- What it does: carries a tank of anti-spatter fluid on the back of a torch cleaner's column.
- Column: 70 mm square tube, its corners rounded to 10 mm. The shelf is welded to its rear face, which lies 35 mm behind the column's axis.
- Tank: 140 mm wide, 70 deep, 190 high; about 1.5 kg full. Its base stands 200 mm above the floor. Its middle lies 75 mm behind the column's axis and 15 mm to one side. The top 25 mm of its height are its cap.
- The filter bowl of the column's air valve hangs 11 mm above the tank's body, near its end on the side to which the tank is shifted.
- The tank has two M6 threads in its base, 90 mm apart across its width, and is lifted out for filling.
- It must not slide off if its screws are left out.
- Volume: 30 a year, in a greasy, dusty place.

A single strip of sheet bent twice does most of the job: a back flange to weld, a floor, and a front lip that stops a loose tank. Inside it measures 78 mm from lip to flange, which leaves 5 mm in front of the tank and 3 mm behind. It is 150 mm wide, 5 mm more than the tank on each side. But for a low tab in the middle of each, the ends stay open, so spilt fluid can be wiped out.

With plain open ends, a tank whose screws are left out can slide off either end. So the floor has a tab in the middle of each end, 40 mm wide, turned up 10 mm high and flush with the 150 mm width. A laser-cut slit on each side of a tab, 2 mm wide and 5 mm deep, reaches 1 mm past the bend, so that the floor doesn't tear. The tabs leave 3 mm on each side of the tank, and 19 mm beside each tab for wiping. They stand only 8 mm above the floor, because the filter bowl leaves 11 mm for lifting. The tank can't pass over the lip, which stands 30 mm above the floor: with its screws out, it is raised 9 mm and drawn out over the end away from the bowl.

The back flange is 42 mm high and the lip 32 mm. Only the 50 mm that lie against the column, between its rounded corners, carry load: 1.5 × 9.81 × 0.04 = 0.6 N m on 50 × 2² / 6 = 33 mm³ gives 18 MPa. So 2 mm of DC01 is enough, and it bends to a 2 mm inside radius.

Two 6.6 mm holes in the floor take the tank's screws from below. They are laser-cut in the flat blank.

The part in FreeCAD (millimetres):

```python
"""Bottle shelf."""

import FreeCAD as App
import Part
from FreeCAD import Vector
import math

CLEAR = {3: 3.4, 4: 4.5, 5: 5.5, 6: 6.6, 8: 9, 10: 11, 12: 13.5, 16: 17.5, 20: 22}
COLUMN = 70
BOTTLE, BOTTLE_Z = (140, 70, 190), 200
SKIN = 2


def about(size, middle=0):
    return middle - size / 2, middle + size / 2


def folded(path, t, r, place):
    """The section of a strip bent up at both ends: path is its outer face, r is the inside radius.
    place turns a point of the section into a point in space."""
    (u0, top0), (_, z), (u1, _), (_, top1) = path
    R = r + t
    k = math.sqrt(0.5)

    def line(a, b):
        return Part.LineSegment(place(*a), place(*b)).toShape()

    def bend(u, side, radius):
        """A quarter circle from the upright to the floor; side is -1 at the low end, 1 at the high end."""
        w = z + R
        return Part.Arc(place(u + side * radius, w),
                        place(u + side * radius * k, w - radius * k),
                        place(u, w - radius)).toShape()

    edges = [
        line((u0, top0), (u0, z + R)),
        bend(u0 + R, -1, R),
        line((u0 + R, z), (u1 - R, z)),
        bend(u1 - R, 1, R),
        line((u1, z + R), (u1, top1)),
        line((u1, top1), (u1 - t, top1)),
        line((u1 - t, top1), (u1 - t, z + R)),
        bend(u1 - R, 1, r),
        line((u1 - R, z + t), (u0 + R, z + t)),
        bend(u0 + R, -1, r),
        line((u0 + t, z + R), (u0 + t, top0)),
        line((u0 + t, top0), (u0, top0)),
    ]
    return Part.Face(Part.Wire(edges))


BOTTLE_AT = (-15, -COLUMN / 2 - 5 - BOTTLE[1] / 2, BOTTLE_Z)
BOTTLE_THREADS = [Vector(BOTTLE_AT[0] + x, BOTTLE_AT[1], BOTTLE_Z) for x in (-45, 45)]
SHELF_TAB, SHELF_SLIT = (40, 10), (2, 5)  # width and height of the end tabs that keep a loose tank on; width and depth of the slits beside them


def make_bottle_shelf():
    path = [(-COLUMN / 2 - BOTTLE[1] - 12, BOTTLE_Z + 30), (-COLUMN / 2 - BOTTLE[1] - 12, BOTTLE_Z - SKIN), (-COLUMN / 2, BOTTLE_Z - SKIN), (-COLUMN / 2, BOTTLE_Z + 40)]
    (width, height), (slit, deep) = SHELF_TAB, SHELF_SLIT
    (x0, x1), y, z = about(BOTTLE[0] + 10, BOTTLE_AT[0]), (path[0][0] + path[-1][0]) / 2, BOTTLE_Z - SKIN
    shelf = folded(path, SKIN, SKIN, lambda u, w: Vector(x0, u, w)).extrude(Vector(x1 - x0, 0, 0))

    # room for each tab's bend and its slits
    for x in (x0, x1):
        shelf = shelf.cut(Part.makeBox(2 * deep, width + 2 * slit, 3 * SKIN,
                                       Vector(x - deep, y - width / 2 - slit, z - 1.5 * SKIN)))

    tabs = folded([(x0, z + height), (x0, z), (x1, z), (x1, z + height)], SKIN, SKIN,
                  lambda u, w: Vector(u, y - width / 2, w)).extrude(Vector(0, width, 0))
    shelf = shelf.fuse(tabs).removeSplitter()

    holes = [Part.makeCylinder(CLEAR[6] / 2, 3 * SKIN, p - Vector(0, 0, 2 * SKIN)) for p in BOTTLE_THREADS]
    return shelf.cut(holes)


result = make_bottle_shelf()
Part.show(result)
```
